One rotor shaft for a 5000 rpm servo motor, 1,000 a year. All positions are from the mounting face, rearward positive.

- Output: plain 14 h6, from −30.
- Seal lip on 15 mm, at −1.2.
- Bearing 6202, 5.5 to 16.5, fixed both ways.
- Eight magnets 9 × 3 × 38 with flat backs, 28 to 66; crowns at radius 14.9. The shaft closes their magnetic circuit.
- Bearing 6001, 82.5 to 90.5, pushed forward by 50 N.
- Brake hub, bore 10, 92.2 to 100.2, with a 3 × 3 × 6 key.
- Loose sleeve, bore 10, up to 132.
- Resolver rotor, bore 9.5, 132 to 148, with the same key, in line with a magnet.

Hub, sleeve and resolver are clamped together from the rear, where a cover begins at 158.5. Loads: 200 N across at −15, 70 N along, 1.6 N m at the output, 3.4 N m from the brake.

The magnets need iron behind them and the seal needs a hard, rustproof track. Stainless 420 is magnetic and hardens, so it does both. The shaft is turned from both ends; then flats and keyways are milled, the shaft is hardened to at least 45 HRC for the seal, and the journals, the output, the seal's track and the resolver's seat are ground. Each end has a centre hole, 60° and 3 mm across, so that all of these can be ground between centres. With one at the rear alone, the shaft would have to be held in a chuck, whose runout of a few hundredths of a millimetre would go into the seats.

The middle is an octagon 23.8 mm across flats, which puts the magnets' crowns at 11.9 + 3 = 14.9. From there the diameters fall toward both ends, so each bearing can be pressed on to a shoulder. The 6202 passes the seal's track on its way. On a track as thick as its journal, 15.005 mm, it would be pressed across and could score it. So from −4.5 to 4.4 the shaft is 14.97 mm, and the bearing, with a bore of 14.992 at the least, slides over with 0.02 mm to spare. A circlip groove in front of the 6202 fixes it the other way. This groove, 14.3 mm across, is a sharp notch under the side load, but the stress there is low: 200 N × 20 mm / 287 mm³ = 14 MPa before the notch's effect.

Behind the rear bearing a single shoulder, 11.8 on 10 mm, takes the whole clamped row, and an M8 thread with a relief takes the nut. Under the hub's keyway 8.2 mm remain, which see about 32 MPa at 3.4 N m. The shaft ends at 156.5, 2 mm short of the cover.

The model, in build123d:

```python
"""Shaft."""

import math
from build123d import *

FLANGE_T = 8
BODY_L = 76
BODY_AT = FLANGE_T
HOUSING_AT = BODY_AT + BODY_L
LEAD_IN = 0.5
FRONT_BEARING = (15, 35, 11, 21.4)  # 6202: bore, outside, width, inner ring
REAR_BEARING = (12, 28, 8, 17.1)  # 6001
RING_EDGE = 0.3
FRONT_BEARING_AT = 5.5
FRONT_BEARING_END = FRONT_BEARING_AT + FRONT_BEARING[2]
SHAFT_GROOVE_D = 14.3
SHAFT_GROOVE_W = 1.1
WAVE_ROOM = 1.5
STACK_L, STACK_AT = 38, 28
STACK_END = STACK_AT + STACK_L
SHAFT_D, SHAFT_OUT, SHAFT_STEP_AT = 14, 30, -4.5  # 14 h6, plain
TRACK_D = 14.97  # the seal's track; the 6202 slides over it to its journal
K5, SLIP, GROUND_SLIP = 0.005, 0.02, 0.01
POLES, HUB_FLATS, HUB_D = 8, 23.8, 25.5
FRONT_NECK_D, REAR_NECK_D, TAIL_D = 19, 16, 11.8
BRAKE_SEAT_D, RESOLVER_SEAT_D = 10, 9.5
NUT_D = 8
RELIEF_D, RELIEF_W, SHAFT_END, THREAD_LEAD, CENTRE_D = 6.2, 2, 156.5, 1, 3
KEY_W = 3
KEY_L = 6
KEY_SUNK = 1.8
WALL_END = 8
PLATE_AT = HOUSING_AT + WALL_END
REAR_BEARING_AT = PLATE_AT - WAVE_ROOM - REAR_BEARING[2]  # behind it, a spring 1.5 high pushes it forward, off the front of the brake
BRAKE_HUB_AT, BRAKE_HUB_L = 92.2, 8
CARRIER_AT = 141
CARRIER_T = 6.5
CARRIER_SEAT = 1.5
RESOLVER_RIM = 2
RESOLVER_L = 16
RESOLVER_END = CARRIER_AT + CARRIER_T - CARRIER_SEAT + RESOLVER_RIM  # the resolver's rear face, worked out from its seat in the housing
RESOLVER_AT = RESOLVER_END - RESOLVER_L


def chamfered(points):
    """(r, z) corners of a turned outline; a third number chamfers that corner."""
    out = []
    for before, corner, after in zip([points[-1], *points], points, [*points[1:], points[0]]):
        if len(corner) == 2:
            out.append(corner)
            continue
        for other in (before, after):
            share = corner[2] / math.dist(corner[:2], other[:2])
            out.append(tuple(a + share * (b - a) for a, b in zip(corner[:2], other)))
    return out


def half_section(points):
    """The sketch that a turned piece is revolved from."""
    with BuildSketch(Plane.XZ) as sketch:
        with BuildLine():
            Polyline(*chamfered(points), close=True)
        make_face()
    return sketch.sketch


FRONT_JOURNAL_D, REAR_JOURNAL_D = FRONT_BEARING[0] + K5, REAR_BEARING[0] + K5
REAR_JOURNAL_END = REAR_BEARING_AT + REAR_BEARING[2]
RELIEF_AT = RESOLVER_END - LEAD_IN


def shaft_outline(stock=0):
    """From the output end to the nut; stock is left on what is ground."""
    out, front, rear = SHAFT_D / 2 + stock, FRONT_JOURNAL_D / 2 + stock, REAR_JOURNAL_D / 2 + stock
    track, groove, clip_at = TRACK_D / 2 + stock, SHAFT_GROOVE_D / 2, FRONT_BEARING_AT - SHAFT_GROOVE_W
    hub, resolver = (BRAKE_SEAT_D - SLIP) / 2, (RESOLVER_SEAT_D - GROUND_SLIP) / 2 + stock
    return [
        (0, -SHAFT_OUT), (out, -SHAFT_OUT, LEAD_IN), (out, SHAFT_STEP_AT - 1), (track, SHAFT_STEP_AT),
        (track, clip_at), (groove, clip_at), (groove, FRONT_BEARING_AT), (front, FRONT_BEARING_AT), (front, FRONT_BEARING_END),
        (FRONT_NECK_D / 2, FRONT_BEARING_END), (FRONT_NECK_D / 2, STACK_AT), (HUB_D / 2, STACK_AT), (HUB_D / 2, STACK_END),
        (REAR_NECK_D / 2, STACK_END), (REAR_NECK_D / 2, REAR_BEARING_AT), (rear, REAR_BEARING_AT), (rear, REAR_JOURNAL_END),
        (TAIL_D / 2, REAR_JOURNAL_END + 1), (TAIL_D / 2, BRAKE_HUB_AT), (hub, BRAKE_HUB_AT), (hub, RESOLVER_AT - 1.5),
        (resolver, RESOLVER_AT - LEAD_IN), (resolver, RELIEF_AT, RING_EDGE), (RELIEF_D / 2, RELIEF_AT), (RELIEF_D / 2, RELIEF_AT + RELIEF_W),
        (NUT_D / 2, RELIEF_AT + RELIEF_W), (NUT_D / 2, SHAFT_END, THREAD_LEAD), (0, SHAFT_END)]


KEY_SEATS = [Plane((0, d / 2 - KEY_SUNK, z), x_dir=(0, 0, 1), z_dir=(0, 1, 0))  # for brake hub and resolver, in line with a magnet's middle
             for d, z in ((BRAKE_SEAT_D, BRAKE_HUB_AT + BRAKE_HUB_L / 2), (RESOLVER_SEAT_D, RESOLVER_AT + RESOLVER_L / 2))]

with BuildPart() as shaft:
    revolve(half_section(shaft_outline()), Axis.Z)
    with BuildSketch(Plane.XY.offset(STACK_AT)):  # a flat for each magnet
        Circle(HUB_D)
        RegularPolygon(HUB_FLATS / 2, POLES, major_radius=False, rotation=180 / POLES, mode=Mode.SUBTRACT)
    extrude(amount=STACK_L, mode=Mode.SUBTRACT)
    with BuildSketch(*KEY_SEATS):
        SlotOverall(KEY_L, KEY_W)
    extrude(amount=KEY_W, mode=Mode.SUBTRACT)
    with Locations(Pos(0, 0, SHAFT_END), Pos(0, 0, -SHAFT_OUT) * Rot(180, 0, 0)):  # a 60 degree centre hole in each end
        Cone(0, CENTRE_D / 2, CENTRE_D * math.sin(math.radians(60)), align=(Align.CENTER, Align.CENTER, Align.MAX), mode=Mode.SUBTRACT)

result = shaft.part
```
